The tail of an uncrewed aircraft slides onto two carbon booms. Each boom needs a fixed shoulder where it enters the tail, so that the tail's socket has something to meet and its step is covered.

Given, from the socket's front face:
- boom outside diameter 30 mm, smooth; it may not be drilled or notched;
- socket 39 mm across, with a 1 mm chamfer round its flat face and a bore of 30.2 mm;
- the boom runs forward from this face in the open air, with nothing else near it.

If the aircraft stops at 9 g, the tail pushes forward on each shoulder with about 90 N. The part stays on the boom for life, outdoors, and is seen from all sides. We need 200 a year.

Since the boom may not be cut, the shoulder has to hold by glue alone. A plain ring, turned from 6061-T6 tube, does that. Its 30.2 mm bore leaves a glue gap of 0.1 mm, and a length of 18 mm gives π × 30 × 18 = 1,700 mm² of bond. The tail's 90 N load it with only 0.05 MPa. A much shorter ring would hold too, but would be harder to keep square on the tube while the glue sets.

The outside is 38 mm, just inside the socket's 39 mm, so the ring covers the step without overhanging it. The rear edge has a 1 mm chamfer. Over its last 5 mm the front tapers to 33.2 mm, which eases the air from boom to socket and leaves a 1.5 mm edge instead of a feather edge. Paint protects the aluminium on the outside. In the bore it would corrode wherever it touched the carbon in the wet, so the glue must fill the gap all round, with glass beads of about 0.05 mm mixed in to keep the two apart.

The part in build123d (millimetres):

```python
"""Boom collar."""

from build123d import *

BOOM_D = 30
BOOM_PLAY = 0.2
COLLAR_D = 38
COLLAR_L = 18


def turned(*profile):
    """A piece round Z, from its half section as (radius, z)."""
    with BuildPart() as p:
        with BuildSketch(Plane.XZ):
            Polygon(*dict.fromkeys(profile), align=None)
        revolve(axis=Axis.Z)
    return p.part


R_BOOM = (BOOM_D + BOOM_PLAY) / 2   # the bore for a bought tube
COLLAR = [(R_BOOM, 0), (COLLAR_D / 2 - 1, 0), (COLLAR_D / 2, 1), (COLLAR_D / 2, COLLAR_L - 5), (R_BOOM + 1.5, COLLAR_L), (R_BOOM, COLLAR_L)]

result = turned(*COLLAR)
```
